- Covers a busbar adapter's live parts and carries two sliding device rails.
- Datum: height from the bars' front plane, z from the foot, x from centre.
- Base: 54 wide, rim at height 15, z 60 to 260. Hooked arms 1.9 thick catch at height 17, inner faces at x ±14 (z 86.5, 136, 185.5; 10.5 long) and x −21.9 (z 250.8).
- Rails: rest at height 24, 3 mm thread-forming screws at x ±20 reaching height 17.5; claws to height 19.4, from x 22.5 outwards. Steps of 2.5 mm, with rail holes 7.5 apart.
- The lower rail may sit as low as z 19.5 and takes a 100 N push.
- Contact tails, top at height 4, must not lift.
- Three Ø6 leads leave near z 253; a latch is pressed at x 21–25, z 250–257.
- Lead cap: snaps in from the front, 39.3 wide, z 226.15 to 258.35, height 17 to 24; its barbs reach x ±20.45 at height 11.8, z 241 to 249.
- Latch: its Ø3 pivot, at height 2.6 and z 205, lies in open slots of the base that this part closes; its Ø7 spring bears on this part's back at x 21.2, z 180.
- 690 V, creepage 10 mm. 20,000 a year.

Below z 60 nothing backs this part, so its two ribs must carry the lower rail's push. They stand 9 mm high including the 2 mm floor. Counting only their net width of 2.9 mm beside a screw hole, 100 × 40.5 / (2 × 2.9 × 9² / 6) = 52 MPa, which PA6-GF30 V0 should take; to be tested.

Each rib has 45 holes, Ø2.4 for the 3 mm screw and at 5 mm pitch; with rail holes 7.5 mm apart that gives the 2.5 mm steps. They are 7.4 mm deep and blind, leaving 1.6 mm of plastic behind them. The rib heads overhang 1.2 mm for the claws, and dimples at the same pitch give the rails a click.

Collars 6 mm long round the six slots beside the ribs lengthen the creepage path. Posts at the back stop 0.2 mm above the contact tails. The part is injection moulded: short pins core the holes, and two slides form grooves and dimples.

CAD program (CadQuery, mm):

```python
"""Carrier."""

import cadquery as cq
from math import cos, degrees, radians, sin, tan

WIDTH, LENGTH, MODULE = 72, 260, 9
HALF = WIDTH / 2 - MODULE
DRAFT, WALL, RIB, PLAY, EDGE_R = 0.6, 2, 1.6, 0.2, 0.8
BAR_PITCH = 60
TOP_BAR, LEAD_PITCH = 225.5, 13
POLES = [(x, TOP_BAR - i * BAR_PITCH) for i, x in enumerate((-LEAD_PITCH, 0, 2))]  # contact's x and bar's upper edge
FOOT = 60
BASE_H = 15
CHEEK_Z = 226
CONTACT_W, CONTACT_T, CONTACT_R, CONTACT_SLOPES, CONTACT_LIFT = 11, 2, 2, (15, 30), 1.2
CREST_H = -CONTACT_LIFT - PLAY
CREST_Z = -3.5
CONTACT_ENDS = (-21, 14)
POCKET = CONTACT_W / 2 + 2 * PLAY
TAIL_POST = (2, 2.5)
CONTACT_SWING = round(degrees(-CREST_H / (CONTACT_ENDS[1] - CREST_Z)), 1)  # pushed flush
STOP_Z, STOP_ROOT = (-0.2, 1), (-1.2, 4)
LATCH_X = 21.2
LATCH_T = 4
PIVOT_H = 2.6
PIVOT_Z = 205
PIVOT_D = 3
COIL_Z = 180
COIL_D = 7
COIL_PEG = (4, 2.2)
LATCH_SLOT = LATCH_T / 2 + PLAY
BEARINGS = [(LATCH_X + s * LATCH_SLOT, LATCH_X + s * (LATCH_SLOT + RIB)) for s in (-1, 1)]
FLOOR_H, TOP_H, RIB_IN, RIB_OUT, GROOVE_X, GROOVE_H = BASE_H + WALL, 24, 17, 23.5, 22.3, 19.6
ROW_X, HOLE_D, HOLE_PITCH, HOLE_DEPTH, HOLES = 20, 2.4, 5, 7.4, 45
DIMPLE_H, DIMPLE, DIMPLE_DEPTH = 21.7, (2.8, 1.8), 0.7
SNAPS = [(s, 14, (z, z + 10.5)) for z in (86.5, 136, 185.5) for s in (-1, 1)] + [(-1, 21.9, (250.8, 256.2))]
SNAP_SLOT = 2.95
BARB = 0.7
BARB_HOOK = 0.25
COLLAR_H, CAP_HALF, CAP_TOP, HEAD_RAMP = 9, 19.8, 258.5, 3
HEAD_WINDOW = (21, 25.3), (250.5, 258.5)  # set out to leave a wall that fills
CAP_SNAP = (241, 249)
LEDGE_H = BASE_H - 3


def about(middle, half):
    return middle - half, middle + half


def wider(span, by):
    return span[0] - by, span[1] + by


def pad(xs, zs, start, end, ends_at=None):
    """A rectangular pad or pocket from height start to height end, narrowing by the draft, or to the span ends_at."""
    wide, deep = abs(xs[1] - xs[0]), abs(end - start)
    lean = deep * tan(radians(DRAFT))
    low, high = (z - zs[0] for z in ends_at or wider(zs, -lean))
    plane = cq.Plane((sum(xs) / 2, -start, zs[0]), (-1 if end > start else 1, 0, 0), (0, 0, 1))
    return cq.Workplane(plane).wedge(
        wide, deep, zs[1] - zs[0], lean, low, wide - lean, high, centered=(True, False, False)
    )


def across(points, xs):
    """A profile in (height, z), extruded across the width."""
    return (
        cq.Workplane("YZ", origin=(min(xs), 0, 0))
        .polyline([(-h, z) for h, z in points])
        .close()
        .extrude(abs(xs[1] - xs[0]))
    )


def along(points, side, zs):
    """A profile in (x, height) on one side, extruded along the length."""
    return (
        cq.Workplane("XY", origin=(0, 0, zs[0]))
        .polyline([(side * x, -h) for x, h in points])
        .close()
        .extrude(zs[1] - zs[0])
    )


def rounds(centres, d, start, end):
    """Pins or holes at (x, z), from height start to height end."""
    return cq.Workplane("XZ", origin=(0, -start, 0)).pushPoints(centres).circle(d / 2).extrude(end - start)


def turned(point, pivot, angle):
    """A point in (height, z), turned so that what lies below the pivot comes forward."""
    a, u, v = radians(angle), point[0] - pivot[0], point[1] - pivot[1]
    return pivot[0] + u * cos(a) - v * sin(a), pivot[1] + u * sin(a) + v * cos(a)


def pillar_hollows():
    """Pockets in the back of the head's pillars."""
    top = HEAD_WINDOW[1][0] - RIB
    left, right = (
        pad((s * (CAP_HALF + RIB), s * (HALF - WALL - RIB)), (CHEEK_Z + RIB, top), BASE_H, TOP_H - WALL,
            ends_at=(CHEEK_Z + 8, top - 0.1))
        for s in (-1, 1)
    )
    return left.union(right)


def coil_peg(x, h, way):
    """A tapered peg that finds the latch spring's bore."""
    d, high = COIL_PEG
    peg = cq.Solid.makeCone(d / 2, d / 2 - 0.6, high, cq.Vector(x, -h, COIL_Z), cq.Vector(0, -way, 0))
    return cq.Workplane(obj=peg)


def contact_corners(depth=0):
    """The contact's outline at a depth from its bar side: foot, lead-in slope, crest, slope and welding tail."""
    low, high = (radians(a) for a in CONTACT_SLOPES)
    reach, flat = (CONTACT_R + CONTACT_T - depth) / cos((low + high) / 2), WALL + depth
    h, z = CREST_H + CONTACT_R + CONTACT_T - reach * cos((high - low) / 2), CREST_Z + reach * sin((high - low) / 2)
    return [(flat, CONTACT_ENDS[0]), (flat, z - (flat - h) / tan(low)), (h, z), (flat, z + (flat - h) / tan(high)), (flat, CONTACT_ENDS[1])]


carrier = pad(about(0, HALF), (0, LENGTH), BASE_H, TOP_H).edges("|Z").edges("<Y").fillet(EDGE_R)
carrier = carrier.cut(pad(about(0, RIB_IN), (-1, CHEEK_Z + 1), TOP_H, FLOOR_H))
carrier = carrier.cut(pad(about(0, CAP_HALF + 0.05), (CHEEK_Z, CAP_TOP), TOP_H, FLOOR_H))
# openings for the leads and the cap's arms
carrier = carrier.cut(pad(about(0, RIB_IN + 0.5), (CAP_SNAP[0] - 0.5, CAP_TOP - 0.1), FLOOR_H, BASE_H))
carrier = carrier.cut(pad(about(0, CAP_HALF - 0.05), wider(CAP_SNAP, 0.5), FLOOR_H, BASE_H))
carrier = carrier.cut(pillar_hollows())
for s in (-1, 1):
    # rib, with a groove for the rail's claws
    carrier = carrier.cut(along(
        [(RIB_OUT, TOP_H), (RIB_OUT, GROOVE_H), (GROOVE_X, GROOVE_H), (GROOVE_X, FLOOR_H), (HALF, FLOOR_H), (HALF, TOP_H)],
        s, (0, CHEEK_Z)))
    # pillar's ramp and window
    carrier = carrier.cut(across(
        [(FLOOR_H, CHEEK_Z), (TOP_H, CHEEK_Z), (TOP_H, CHEEK_Z + TOP_H - FLOOR_H)],
        (s * (HALF - HEAD_RAMP), s * HALF)))
    carrier = carrier.cut(pad([s * x for x in HEAD_WINDOW[0]], HEAD_WINDOW[1], TOP_H, FLOOR_H))
    # lip inside the base's wall, and ledge for the cap's barb
    carrier = carrier.union(pad((s * (HALF - WALL - RIB), s * (HALF - WALL)), (FOOT + WALL, CAP_SNAP[1]), BASE_H, LEDGE_H))
    carrier = carrier.union(pad((s * (CAP_HALF - 0.05), s * (CAP_HALF + RIB)), CAP_SNAP, BASE_H, LEDGE_H))
# slots for the snap arms, of which the middle pair locates it lengthwise; collars lengthen the creepage path to the front
for i, (s, x, zs) in enumerate(SNAPS):
    if x < RIB_IN:
        carrier = carrier.union(pad((s * (x - RIB), s * (x + SNAP_SLOT + RIB)), wider(zs, PLAY + RIB), BASE_H, COLLAR_H))
    carrier = carrier.cut(pad((s * x, s * (x + SNAP_SLOT)), wider(zs, 0.05 if i in (2, 3) else PLAY), FLOOR_H, COLLAR_H))
    carrier = carrier.cut(along(
        [(x, FLOOR_H), (x - BARB - PLAY, FLOOR_H), (x - BARB - PLAY, FLOOR_H - BARB_HOOK)], s, wider(zs, PLAY)))
# posts that keep each contact's tail down under a pull on its lead, and a stop that keeps its spring from being overbent
corner = contact_corners(CONTACT_T)[3]
slope = corner[0] - (corner[1] - STOP_Z[1]) * tan(radians(CONTACT_SLOPES[1]))
stop_h = turned((slope, STOP_Z[1]), (WALL, CONTACT_ENDS[1]), CONTACT_SWING)[0]
posts = pad(about(0, 1), STOP_ROOT, BASE_H, stop_h, ends_at=STOP_Z)
for s in (-1, 1):
    edge, end = POCKET - PLAY, CONTACT_ENDS[1]
    posts = posts.union(pad((s * (edge - TAIL_POST[0]), s * edge), (end - TAIL_POST[1], end), BASE_H, WALL + CONTACT_T + PLAY))
for x, z in POLES:
    carrier = carrier.union(posts.translate((x, 0, z)))
# the latch: posts that close its bearings, the peg and room for its spring, and the way to its paddle
for xs in BEARINGS:
    carrier = carrier.union(pad(xs, about(PIVOT_Z, 4), BASE_H, PIVOT_H + PIVOT_D / 2 + PLAY))
carrier = carrier.cut(pad((RIB_OUT - 1, HALF), about(COIL_Z, COIL_D / 2 + 1), LEDGE_H, BASE_H))
carrier = carrier.union(coil_peg(LATCH_X, BASE_H, -1))
carrier = carrier.cut(pad(wider(HEAD_WINDOW[0], -0.1), wider(HEAD_WINDOW[1], -0.1), FLOOR_H, BASE_H))
# the ribs' blind screw holes, and dimples for the rails' nubs
carrier = carrier.cut(rounds(
    [(s * ROW_X, (i + 0.5) * HOLE_PITCH) for i in range(HOLES) for s in (-1, 1)], HOLE_D, TOP_H, TOP_H - HOLE_DEPTH))
for s in (-1, 1):
    dimples = (
        cq.Workplane("YZ", origin=(s * RIB_OUT, 0, 0))
        .pushPoints([(-DIMPLE_H, i * HOLE_PITCH) for i in range(1, HOLES)])
        .rect(*DIMPLE)
        .extrude(-s * DIMPLE_DEPTH)
    )
    carrier = carrier.cut(dimples)

result = carrier
```
